A pool robot blows its filtered water straight up, at 12 m3/h or more, through a round outlet. Design the guard for that outlet. A 12 mm finger must not pass, because an impeller turns 36 mm below the outlet's collar.

Take the outlet's axis and the collar's rim as datum. The collar is 82 mm outside and 77 mm inside. The jet arrives from a tube of 68 mm bore that ends 0.5 mm lower. A cover comes down over the guard: its underside is 2.5 mm above the collar, with a 67.6 mm hole, and its outer surface there is about 11 mm up. Two bosses of the cover, 13 mm across, pass down at 53 mm each side of the axis. The swirling jet must not turn the guard. Stay within 15 mm above the collar. Pool water, sun; 30,000 a year.

Fingers set the openings and the jet wants them large. Twelve vanes 1.8 mm thick cross two rings, and no opening takes more than a 9 mm ball. About 70% of the barrel's bore stays open.

A flange 82 mm across and 2.5 mm thick fills the space between collar and cover, so the cover clamps it and no screw is needed. The 67 mm barrel passes the cover's hole with 0.3 mm a side. The rings end 13 mm above the collar, just proud of the cover.

Two forks on the flange, cut to 13.2 mm, sit against the cover's bosses and stop the guard turning.

It is moulded in polypropylene, which chlorinated water does not harm, and coloured black against the sun. Everything draws along the axis, so that the tool has two plates and no slides. Its two cores meet at the vanes' underside, so the bore is narrowest there, at 62.5 mm, and widens both ways: to 62.8 mm at the collar's rim and 62.6 mm at the barrel's top. With a single taper that opens upward, the bore below the vanes would narrow toward the collar by 0.13 mm a side, and drag on the lower core.

The part in build123d (millimetres):

```python
"""Outlet grille."""

import functools
import math
from build123d import *

THIN = 2.5
DRAFT = 1.0
FINE_DRAFT = 0.6
OUTLET_D = 76
COVER_SCREW_X = 53
GRILLE_D, GRILLE_Z, GRILLE_TOP, GRILLE_SPOKES = 67, 219, 232, 12
ADD = Mode.ADD
CUT = Mode.SUBTRACT
CENTRE = [(0, 0)]


def tan(degrees):
    return math.tan(math.radians(degrees))


def post(d, z0, z1, spots=CENTRE, draft=FINE_DRAFT, mode=ADD, on=Plane.XY):
    """Round bosses or cored holes: d across at z0, narrowing by the draft toward z1."""
    height, way = abs(z1 - z0), on.z_dir * math.copysign(1, z1 - z0)
    bases = [Plane(on.from_local_coords((x, y, z0)), x_dir=on.x_dir, z_dir=way) for x, y in spots]
    tip = d / 2 - height * tan(draft)
    add([Solid.make_cone(d / 2, tip, height, base) if draft else Solid.make_cylinder(d / 2, height, base) for base in bases], mode=mode)


def pad(sketch, z0, z1, draft=DRAFT, mode=ADD, on=Plane.XY):
    """Extrudes a sketch from z0 to z1; it narrows by the draft on the way."""
    way = on.z_dir * math.copysign(1, z1 - z0)
    faces = [on.offset(z0).location * face for face in sketch.faces()]
    faces = [face if face.normal_at().dot(way) > 0 else -face for face in faces]
    add([Solid.extrude_taper(face, way * abs(z1 - z0), draft) if draft else Solid.extrude(face, way * abs(z1 - z0)) for face in faces], mode=mode)


def oblong(x, y, r=0, spots=CENTRE, turn=0):
    with BuildSketch() as sketch:
        RectangleRounded(x, y, r, rotation=turn) if r else Rectangle(x, y, rotation=turn)
    return Sketch([Pos(*spot) * sketch.face() for spot in spots])


def outline(points, r=0):
    with BuildSketch() as sketch:
        with BuildLine():
            Polyline(*points, close=True)
        make_face()
        if r:
            fillet(sketch.vertices(), r)
    return sketch.sketch


def turned(points, mode=ADD):
    """Revolves an outline of (radius, z) about z."""
    revolve(Plane.XZ.location * outline(points), Axis.Z, mode=mode)


COVER_SCREWS = [(COVER_SCREW_X, 0), (-COVER_SCREW_X, 0)]


@functools.cache
def make_outlet_grille():
    r, top = GRILLE_D / 2, GRILLE_TOP - GRILLE_Z
    with BuildPart() as grille:
        # the bore is narrowest at the vanes' underside, where the tool's two cores meet
        turned([(r - 2.1, 0), (OUTLET_D / 2 + 3, 0), (OUTLET_D / 2 + 3, THIN), (r, THIN), (r - 0.2, top - 1), (r - 2.2, top - 1), (r - 2.25, top - 5)])
        pad(oblong(12, 18, 2, [(COVER_SCREW_X - 8, 0), (8 - COVER_SCREW_X, 0)]), 0, THIN, 0)  # forks on the cover's bosses
        post(13.2, 0, THIN, COVER_SCREWS, 0, CUT)
        turned([(20, top - 5), (22.2, top - 5), (22, top), (20.2, top)])
        turned([(3.8, top - 5), (6.2, top - 5), (6, top), (4, top)])
        for vane in PolarLocations(0, GRILLE_SPOKES).locations:  # set aslant, against the swirl of the jet
            pad(vane * oblong(27.4, 1.8, spots=[(18.2, 3.6)]), top - 5, top - 1.2)
    return grille.part


result = make_outlet_grille()
```
